The touchscreen of a restaurant robot needs a frame that holds it and closes the head's front. Staff press on the glass all day with wet hands, and the head must keep out spray.

All sizes count from the centre of the front face. The head's outline is 304 x 206 mm, sides slightly bowed, corners 46 mm. The screen's cover glass is 2 mm thick and follows that outline 3.9 mm inside it; the display behind it is 235 x 143 mm and reaches 8 mm deep. The rear housing begins 6 mm behind the front face. It offers four screw seats at x ±128, y ±70, 20 mm deep and 3 mm thick, with 4.5 mm holes, reached from the back. No fastener may be seen from the front.

Plan for 2,000 a year.

Glass that is pressed all day should rest on a broad shelf, so the frame is a shallow tray with a window in it. The shelf is 2.5 mm thick and lies 2.5 mm deep, which takes the glass and a foam tape of 0.5 mm, and brings the glass flush. At 2 mm deep it would leave the tape no room, and the glass would stand 0.5 mm proud of the rim with its edge bare. The shelf's back lies 5 mm deep, 1 mm short of the housing. It is about 30 mm wide at the sides and 27 mm at top and bottom, which gives the adhesive a wide, closed path that also keeps water out.

The window is 237 x 145 mm, 1 mm clear of the display all round. The outer rim is 3.5 mm wide and leaves 0.37 mm round the glass at the front and 0.3 mm at the shelf; its front edge is bevelled, so that the glass edge is guarded but nothing sharp meets a hand.

Four bosses, 7.6 mm across, reach back from the shelf to the housing's seats. Tapping screws of 4.2 x 13 mm enter them from behind, 10 mm deep. They are cored right down to the shelf, so that it stays flat under the glass.

The rim's rear edge, 3 mm wide, only butts against the housing, and that seam alone would let spray in. So a closed bead of neutral-cure silicone, 1.5 mm thick, is laid along the inner half of the edge before the screws are drawn; to open the head, the bead is cut, and a new one is laid when it is shut.

It is injection-moulded in ABS and painted.

The part in CadQuery (millimetres):

```python
"""Head bezel."""

from math import radians, sqrt, tan
import cadquery as cq

SIDES = (-1, 1)
WALL = 3
THIN_WALL = 2.5
BIG_BOSS = (7.6, 3.3)
HEAD = dict(half=152, length=103, bows=(1500, 1200), corner=46)
BEZEL = ((-6, 0), (-1, 0.4), (0, 1.4))  # its rear edge is sealed to the housing with silicone
BEZEL_RIM, GLASS_T, TAPE_T = 3.5, 2, 0.5  # the tape holds the glass on the shelf
LCD_W, LCD_H = 235, 143
BEZEL_BOLTS, BEZEL_BOSS_Z = [(x * 128, y * 70) for x in SIDES for y in SIDES], -20


def slope(angle):
    return tan(radians(angle))


def outline(inset, z):
    """Four bowed sides and four round corners, all tangent."""
    end_r, side_r = HEAD["bows"]
    r = HEAD["corner"]
    end = cq.Vector(0, HEAD["length"] - end_r)
    side = cq.Vector(HEAD["half"] - side_r, 0)
    span, u = (end - side).Length, (end - side).normalized()
    a = ((side_r - r) ** 2 - (end_r - r) ** 2 + span ** 2) / (2 * span)
    centre = side + u * a + cq.Vector(-u.y, u.x) * sqrt((side_r - r) ** 2 - a * a)
    to_end, to_side = (centre - end).normalized(), (centre - side).normalized()
    (x1, y1), (x2, y2), (x3, y3) = [
        (p.x, p.y)
        for p in (centre + d.normalized() * (r - inset) for d in (to_end, to_end + to_side, to_side))
    ]
    half, length = HEAD["half"] - inset, HEAD["length"] - inset
    return (
        cq.Workplane("XY", origin=(0, 0, z))
        .moveTo(x1, -y1)
        .threePointArc((x2, -y2), (x3, -y3))
        .threePointArc((half, 0), (x3, y3))
        .threePointArc((x2, y2), (x1, y1))
        .threePointArc((0, length), (-x1, y1))
        .threePointArc((-x2, y2), (-x3, y3))
        .threePointArc((-half, 0), (-x3, -y3))
        .threePointArc((-x2, -y2), (-x1, -y1))
        .threePointArc((0, -length), (x1, -y1))
        .close()
        .val()
    )


def hull(rows):
    """A body through rows of (height, inset)."""
    return cq.Workplane(obj=cq.Solid.makeLoft([outline(inset, z) for z, inset in rows], True))


def pins(d, length, draft):
    """Pins at the bolts, of diameter d at their start, that narrow by the draft on the way up."""
    pin = cq.Solid.makeCone(d / 2, d / 2 - length * slope(draft), length)
    return (
        cq.Workplane("XY", origin=(0, 0, BEZEL_BOSS_Z))
        .pushPoints(BEZEL_BOLTS)
        .eachpoint(lambda loc: pin.moved(loc), useLocalCoordinates=True)
    )


def make_head_bezel():
    ledge = -GLASS_T - TAPE_T - THIN_WALL
    glass = hull([(-GLASS_T - TAPE_T, BEZEL_RIM + 0.1), (1, BEZEL_RIM)])
    room = hull([(BEZEL[0][0] - 1, WALL - 0.1), (ledge, WALL)])
    window = (
        cq.Workplane("XY", origin=(0, 0, ledge))
        .rect(LCD_W + 2, LCD_H + 2)
        .extrude(THIN_WALL)
        .edges("|Z")
        .fillet(2)
    )
    # Screw bosses from their tips to the wall, each cored down to the wall's level
    length = ledge - BEZEL_BOSS_Z
    return (
        hull(BEZEL)
        .cut(glass)
        .cut(room)
        .cut(window)
        .union(pins(BIG_BOSS[0], length + 1.6, -0.7))
        .cut(pins(BIG_BOSS[1], length + 0.3, 0.6))
    )


result = make_head_bezel()
```
